A servo motor turns a robot's whole upper body through one spur gear pair and, behind it, a 48:1 reducer. Design the gear on the motor shaft.

All heights are measured from the motor's flange face, along the shaft.

- Shaft: 35 mm, with a collar at 6 mm and its end at 79 mm. A 10 mm wide key stands from 12 to 60 mm, its top 20.5 mm from the axis. The end has an M10 thread.
- Mating gear: module 3, 78 teeth, 20° pressure angle, 150 mm between axes, teeth from 71 to 96 mm.
- Room: a round pocket 84 mm across and 100 mm deep, open on the mating gear's side.
- Torque: 80 N m peak, reversing. Speed: 3,000 rpm.
- Runs in grease. The maker cannot grind tooth flanks.
- 3,000 needed each year.

With 150 mm between axes and 78 teeth on the mate, module 3 leaves 22 teeth: 72 mm over the tips. They run from 70 to 97 mm, 1 mm past the mate at each end, so an axial error costs no contact.

At 80 N m the tooth force is 80 / 0.033 = 2.4 kN, about 100 MPa at the tooth root over 25 mm. Case-hardened 16MnCr5 carries that and resists wear. The blank is turned, then hobbed. The 52 mm hub lies below the 58.5 mm root circle, so the hob runs out freely. Teeth are thinned by 0.15 mm for quench distortion, because the flanks are only lapped.

The blind keyway ends in a 4 mm wide relief, where the slotting tool's chips break off. A web from 80 to 87 mm takes an M10 screw that draws the gear against the collar. The web stands 1 mm off the shaft's end, and the head sinks into an 18 mm counterbore.

The part in FreeCAD (millimetres):

```python
"""J1 pinion."""

import FreeCAD as App
import Part
from FreeCAD import Vector
from math import acos, cos, degrees, pi, radians, sin, tan

Z = Vector(0, 0, 1)
LEAD_IN = 0.5
SLIP = 0.03
MOTOR_COLLAR = 6
BACKLASH = 0.05  # modules that each spur tooth is thinned by: room for the quench, as the flanks are lapped in place of ground
KEY_RELIEF = 4  # chip groove behind a blind keyway

# Motor shaft and its key
SHAFT = 35
KEY_WIDTH, KEY_REACH, KEY_START, KEY_END = 10 + SLIP, 20.8, 6, 60 + 4

# Teeth
MODULE, COUNT, START, END, ANGLE = 3, 22, 70, 97, 20


def polar(radius, angle):
    return Vector(radius * cos(radians(angle)), radius * sin(radians(angle)), START)


def half_tooth(module, count, angle, radius, play):
    """Half the angle, in degrees, that an involute tooth spans at a radius."""
    pitch = module * count / 2
    base = pitch * cos(radians(angle))

    def involute(a):
        return tan(a) - a

    return degrees((pi * module / 2 - play) / (2 * pitch) + involute(radians(angle)) - involute(acos(min(base / radius, 1))))


def gear_outline(tip=1, root=1.25):
    """An involute wheel with a tooth on +x, at the height where its teeth start."""
    pitch, play = MODULE * COUNT / 2, BACKLASH * MODULE
    low, high = pitch - root * MODULE, pitch + tip * MODULE
    foot = pitch * cos(radians(ANGLE))
    flank = [(r, half_tooth(MODULE, COUNT, ANGLE, r, play)) for r in (foot, (1.2 * foot + 0.8 * high) / 2, high)]
    step, edges = 360 / COUNT, []
    half = flank[0][1]
    for k in range(COUNT):
        a = k * step
        edges.append(Part.makeLine(polar(low, a - half), polar(foot, a - half)))
        edges.append(Part.Arc(*[polar(r, a - h) for r, h in flank]).toShape())
        edges.append(Part.Arc(*[polar(high, a + s * flank[2][1]) for s in (-1, 0, 1)]).toShape())
        edges.append(Part.Arc(*[polar(r, a + h) for r, h in reversed(flank)]).toShape())
        edges.append(Part.makeLine(polar(foot, a + half), polar(low, a + half)))
        edges.append(Part.Arc(*[polar(low, a + b) for b in (half, step / 2, step - half)]).toShape())
    return Part.Face(Part.Wire(edges))


# Turned blank: corners (radius, z), with a lead-in on the outer corners
outer = [
    (26 - LEAD_IN, MOTOR_COLLAR), (26, MOTOR_COLLAR + LEAD_IN), (26, START),
    (36 - LEAD_IN, START), (36, START + LEAD_IN), (36, END - LEAD_IN), (36 - LEAD_IN, END),
]
inner = [
    (SHAFT / 2 + LEAD_IN, MOTOR_COLLAR), (SHAFT / 2, MOTOR_COLLAR + LEAD_IN), (SHAFT / 2, 80),
    (5.5, 80), (5.5, 87),
    (9, 87), (9, END - LEAD_IN), (9 + LEAD_IN, END),
]
corners = [Vector(r, 0, z) for r, z in outer + inner[::-1]]
piece = Part.Face(Part.makePolygon(corners + corners[:1])).revolve(Vector(0, 0, 0), Z, 360)
piece.rotate(Vector(0, 0, 0), Z, 180 / COUNT)  # the seam lies in a gap between teeth

# Chip groove behind the keyway
groove_d = round(2 * KEY_REACH + 1.5)
piece = piece.cut(Part.makeCylinder(groove_d / 2, KEY_RELIEF, Vector(0, 0, KEY_END)))

# Keyway
piece = piece.cut(Part.makeBox(KEY_REACH, KEY_WIDTH, KEY_END - KEY_START, Vector(0, -KEY_WIDTH / 2, KEY_START)))

# Gaps between the teeth
around = Part.makeCylinder(MODULE * (COUNT / 2 + 2), END - START, Vector(0, 0, START))
gaps = around.cut(gear_outline(tip=1.05).extrude(Vector(0, 0, END - START)))
piece = piece.cut(gaps)

result = piece
Part.show(result)
```
